- One of a pair of short walls in the fork that holds the foot of a steering cylinder. The walls join a base plate to an outer cheek, so that the cylinder's pin is held at both ends.
- Plate face to cheek face: 62.9 mm.
- From the pin's axis, the walls are centred 40 mm to each side, parallel to the cylinder. The base plate ends 45 mm behind the axis; one corner of that end is rounded at 60 mm, and the rounding reaches under one of the walls.
- The cylinder's eye is 50 mm across. Its barrel, 54 mm across, starts 40 mm ahead of the axis. It swings ±5°.
- The cylinder pushes with 25 kN, half of it through the cheek.
- Damp, salty air inside a hull.
- 32 a year.

Half of 25 kN goes into the cheek, so each wall brings about 6.3 kN down to the base plate, along its own length. Treated as a cantilever 62.9 mm high, it is bent with 0.4 kN·m.

I make it 80 mm long and 12.7 mm thick: 29 MPa, low enough that the pin stays square and the welds are lightly loaded. It runs from 45 mm behind the pin to 35 mm ahead, which uses the base plate to its edge and stops short of the barrel. At the plate's rounded corner one wall overhangs by up to 5 mm. Its weld stops there, and the 75 mm that remain carry 34 MPa, which is still low.

The thickness leaves 67 mm between the two walls, so the 50 mm eye swings freely.

It is a plain rectangle, laser-cut from 316 plate. The steel resists the salt, and both ends are welded.

The model, in CadQuery:

```python
"""Servo web.

x runs from the pin's axis toward the barrel, and y from the wall's own middle.
z is measured outward from the hull's axis: the cheek's face lies at 388.05, the base plate's at 450.95.
"""

import cadquery as cq

T13 = 12.7
T19 = 19.05
HOUSING_Z = (470, 624)
TILLER_Z = (369, 438)
SERVO_FORK_X = (-45, 35)


def make_servo_web():
    x0, x1 = SERVO_FORK_X
    z0, z1 = TILLER_Z[0] + T19, HOUSING_Z[0] - T19
    return (
        cq.Workplane("XY", origin=((x0 + x1) / 2, 0, z0))
        .box(x1 - x0, T13, z1 - z0, centered=(True, True, False))
    )


result = make_servo_web()
```
